In a folding drone arm's hinge, a latch lever turns on a fixed 5 mm pin between two cheeks. On each side of the lever, 6.5 mm is free to the cheek. We need a part for that space that keeps the lever central and leads the motor's cables past it without chafing.

Datum is the pin's axis. A plate of the hub lies 15.5 mm above it. The cheek has a blind hole, 2.2 mm across and 2 deep, 5 mm below the pin, to keep the part from turning. One 4.5 mm power lead passes over the pin on each side, crosswise to it, and on one side a thin signal lead too. The lever swings 24 degrees and rubs on the part's face. There is dust, and no one will oil it.

Quantity: 3,600 a year, the same part left and right.

It rubs dry on a moving lever and guides soft cables, so I choose acetal, and 3,600 a year justify an injection mould.

The part is an eye: a boss on the pin, a 1.2 mm wall on the lever's side, and a 1.2 mm roof whose top is 15 mm above the pin, 0.5 under the hub's plate. The cheek closes the open side. That leaves a way about 10 mm high and 5.2 deep, enough for a 4.5 mm lead with the signal lead above it.

Boss and roof are round where the leads enter and leave, and the wall must be too: a soft lead that bends round a square edge will chafe as the drone shakes. So the wall's two upright edges on the leads' side have a radius of 0.5 mm from boss to roof. The wall is 7 mm wide, 0.25 a side less than the boss, so that the radii end cleanly against boss and roof; with the parting line on the lever's face, they still draw along the pin.

Length is 6.4 mm, which gives the lever 0.1 mm a side. The bore is 5.1 on the 5 mm pin. A 2 mm peg, 1.5 long, enters the cheek's hole and keeps the eye upright.

Because the eye is open toward the cheek, the mould needs no slides: everything draws along the pin. Boss and roof taper by 1 degree, and most walls are near 1.2 mm, so that they cool evenly.

The model, in CadQuery:

```python
"""Latch spacer. Origin on the latch pin, on the face toward the lever. Boss, wall and roof make an eye, which the cheek closes."""

from math import sqrt
import cadquery as cq

CHEEK_GAP = 19
SIDE_PLAY = 0.1
LEVER_W = 6
LATCH_SPACER_D, LATCH_SPACER_BORE, SPACER_WALL, SPACER_DRAFT = 7.5, 5.1, 1.2, 1
LATCH_SPACER_L = (CHEEK_GAP - LEVER_W) / 2 - SIDE_PLAY
WALL_EDGE_R = 0.5  # where the leads bend round the wall
EYE_TOP = 15
PEG_D = 2
PEG_L = 1.5
PEG_Y = -5

r = LATCH_SPACER_D / 2
lug_r = (PEG_D + SPACER_WALL / 2) / 2
blend_r = SPACER_WALL / 2  # rounds the corners in which the lug meets the round body
blend_x = lug_r + blend_r
blend_y = -sqrt((r + blend_r) ** 2 - blend_x**2)
touch_x, touch_y = (c * r / (r + blend_r) for c in (blend_x, blend_y))

boss = (
    cq.Workplane("XY")
    .moveTo(lug_r, PEG_Y)
    .lineTo(lug_r, blend_y)
    .tangentArcPoint((touch_x, touch_y), relative=False)
    .threePointArc((0, r), (-touch_x, touch_y))
    .tangentArcPoint((-lug_r, blend_y), relative=False)
    .lineTo(-lug_r, PEG_Y)
    .threePointArc((0, PEG_Y - lug_r), (lug_r, PEG_Y))
    .close()
    .extrude(LATCH_SPACER_L, taper=SPACER_DRAFT)
)
roof = (
    cq.Workplane("XY")
    .center(0, EYE_TOP - SPACER_WALL / 2)
    .slot2D(LATCH_SPACER_D, SPACER_WALL)
    .extrude(LATCH_SPACER_L, taper=SPACER_DRAFT)
)
# a little narrower than the boss, so that its round edges end cleanly; from the pin up into the roof
wall = (
    cq.Workplane("XY")
    .box(LATCH_SPACER_D - WALL_EDGE_R, EYE_TOP - SPACER_WALL / 2, SPACER_WALL, centered=(True, False, False))
    .edges("|Y and >Z")
    .fillet(WALL_EDGE_R)
)
peg = cq.Workplane("XY", origin=(0, PEG_Y, LATCH_SPACER_L)).circle(PEG_D / 2).extrude(PEG_L)
bore = cq.Workplane("XY").circle(LATCH_SPACER_BORE / 2).extrude(LATCH_SPACER_L)

result = wall.union(boss).union(roof).union(peg).cut(bore)
```
